Eight electrode fingers stand round a paint atomizer's bell, and this is the ring that carries them and covers their 80 kV supply. Zero is its rear face; z runs forward.

Fingers: root faces 26 mm across, centred on a 160 mm circle at z 69, at 22.5° and every 45°, leaning out by 20°. Each has a spigot 16 mm across and 20 mm long, and a 5 mm spring that reaches a live wire hoop 32 mm behind the root face. The hoop is 2.5 mm wire on a 138.1 mm circle at z 38.9.

Inside sits an insulating liner: 141 mm across up to the hoop, then tapering from 133 mm at z 39.6 to 122 mm at z 57. Behind is a 144 mm collar; in front, a 117 mm nut starts at z 57.

A 150 N hand push gives 16.8 N m at one root. No open gap may lead to the hoop. Solvent wiping; 300 a year.

The ring must insulate, weld and bear a bent finger. PTFE sheds paint better, but it is weak and cannot be welded this way. I use acetal, turned and then milled between the bosses.

Liner and fingers are spin-welded in, which closes every gap to the hoop. The bore follows the liner: 141 mm to z 40.4, then a taper from 131.9 to 121.4 mm. Each finger gets a socket 15.4 mm across and 21 mm deep, 1 mm more than its spigot, so that the root face seats. A 5.5 mm hole runs on from there to the hoop for the spring. Each weld needs 0.3 mm on one of its walls to melt away: at the very size of liner and spigots it would have nothing to melt and might leave a gap to the hoop. Sockets and taper have it here, and so are 0.6 mm narrower than what goes into them. Each socket begins with a lead-in 16.1 mm across and 2 mm deep, into which the spigot slips. The straight bore must stay at 141 mm, because the hoop goes in with the liner and is 140.6 mm across. So I ask the liner's designer to turn its straight wall 0.3 mm thicker instead, 141.6 mm across, behind a short lead-in that slips into the bore, and to leave its taper as it is. Without that, the weld behind the hoop may leave a gap.

Eight bosses, 26 mm across at the top, meet the finger roots flush. They stand about 15 mm out of the front face and are blended into it at 6 mm, which spreads the hand push, 19 N m at the foot of the boss, and leaves no corner for paint. The flank bulges from 144 to 174 mm to cover the hoop. In front, a lip with a 119 mm bore overlaps the nut by about 3 mm.

The part in CadQuery (millimetres):

```python
"""Charge ring."""

from math import asin, atan2, cos, degrees, hypot, radians, sin, tan
import cadquery as cq

RING_STATION = 49
REAR_NUT_STATION = 106
POINT = 0.5 / tan(radians(59))  # length of a drill's point, in diameters
COLLAR_D = 144
RING_RIM_D = 174
RING_RIM_Z = 43
RING_FLANK_R = 130
RING_ROUND = 8
RING_MOUTH_D = 119
LINER_D = 141
LINER_TAPER_D = 133
LINER_FRONT_D = 122
FINGERS, SPLAY, ROOT_CIRCLE_D, ROOT_Z, BOSS_DRAFT, BOSS_BLEND = 8, 20, 160, 69, 2, 6
ROOT_D = 26
FINGER_SPIGOT_D = 16
FINGER_SPIGOT = 20
WELD_MELT = 0.3  # what a spin weld melts off a wall
WELD_LEAD_D, WELD_LEAD_L = FINGER_SPIGOT_D + 0.1, 2  # a socket's lead-in, into which the spigot slips
CONDUCTOR_BEHIND = 32
CONDUCTOR_Z = ROOT_Z - CONDUCTOR_BEHIND * cos(radians(SPLAY))
SPRING_WAY_D = 5.5


def turned(points):
    """A turned piece with straight flanks, from its half section as (r, z)."""
    return cq.Workplane("XZ").polyline(points).close().revolve(360, (0, 0), (0, 1))


FINGER_ANGLES = [360 / FINGERS * (k + 0.5) for k in range(FINGERS)]
ROOTS = [
    cq.Location((0, 0, 0), (0, 0, 1), angle) * cq.Location((ROOT_CIRCLE_D / 2, 0, ROOT_Z), (0, 1, 0), SPLAY)
    for angle in FINGER_ANGLES
]
FLANK = ((RING_RIM_D - COLLAR_D) / 2, RING_RIM_Z)
RIM_SLOPE = degrees(atan2(*FLANK) - asin(hypot(*FLANK) / 2 / RING_FLANK_R))
RIM_CENTRE = (RING_RIM_D / 2 - RING_ROUND * cos(radians(RIM_SLOPE)), RING_RIM_Z + RING_ROUND * sin(radians(RIM_SLOPE)))
RIM_END = (RIM_CENTRE[0] + RING_ROUND * sin(radians(SPLAY)), RIM_CENTRE[1] + RING_ROUND * cos(radians(SPLAY)))
RING_MOUTH_Z = REAR_NUT_STATION - RING_STATION
REBATE_END = CONDUCTOR_Z + 0.7
CHANNEL_END = CONDUCTOR_Z + 1.5
CHANNEL_R = (LINER_TAPER_D - (LINER_TAPER_D - LINER_FRONT_D) * (CHANNEL_END - REBATE_END) / (RING_MOUTH_Z - REBATE_END)) / 2
# The taper has its weld's melt on it. The straight bore has to let the hoop through, so there the liner still needs it
RING_BORE = [
    (RING_MOUTH_D / 2, RING_MOUTH_Z),
    (LINER_FRONT_D / 2 - WELD_MELT, RING_MOUTH_Z),
    (CHANNEL_R - WELD_MELT, CHANNEL_END),
    (LINER_D / 2, CHANNEL_END),
    (LINER_D / 2, 0),
]


def ring_face(r):
    return r, RIM_END[1] + (RIM_END[0] - r) * tan(radians(SPLAY))


def finger_socket():
    """What the drills and the reamer take away at a finger's root, downward from the origin."""
    r, depth = FINGER_SPIGOT_D / 2 - WELD_MELT, FINGER_SPIGOT + 1
    spigot = turned([
        (0, 0), (WELD_LEAD_D / 2, 0), (WELD_LEAD_D / 2, -WELD_LEAD_L), (r, -WELD_LEAD_L),
        (r, -depth), (0, -depth - 2 * r * POINT),
    ])
    r, depth = SPRING_WAY_D / 2, CONDUCTOR_BEHIND - 0.5
    spring_way = turned([(0, 0), (r, 0), (r, -depth), (0, -depth - 2 * r * POINT)])
    return spigot.union(spring_way)


def ring_skin():
    """The ring's outside, still solid."""
    boss_l, inside = 30, 40
    boss = cq.Solid.makeCone(
        ROOT_D / 2 + boss_l * tan(radians(BOSS_DRAFT)), ROOT_D / 2, boss_l, cq.Vector(0, 0, -boss_l)
    )
    return (
        cq.Workplane("XZ")
        .moveTo(inside, 0)
        .lineTo(COLLAR_D / 2, 0)
        .radiusArc((RING_RIM_D / 2, RING_RIM_Z), -RING_FLANK_R)
        .radiusArc(RIM_END, -RING_ROUND)
        .lineTo(*ring_face(inside))
        .close()
        .revolve(360, (0, 0), (0, 1))
        .union(cq.Workplane().newObject([boss.moved(root) for root in ROOTS]))
        .edges("%BSPLINE")
        .fillet(BOSS_BLEND)
    )


top = ROOT_Z + ROOT_D
bore = turned([(0, top), (RING_MOUTH_D / 2, top), *RING_BORE, (0, 0)])
socket = finger_socket().val()
sockets = cq.Workplane().newObject([socket.moved(root) for root in ROOTS])

result = ring_skin().cut(bore).cut(sockets)
```
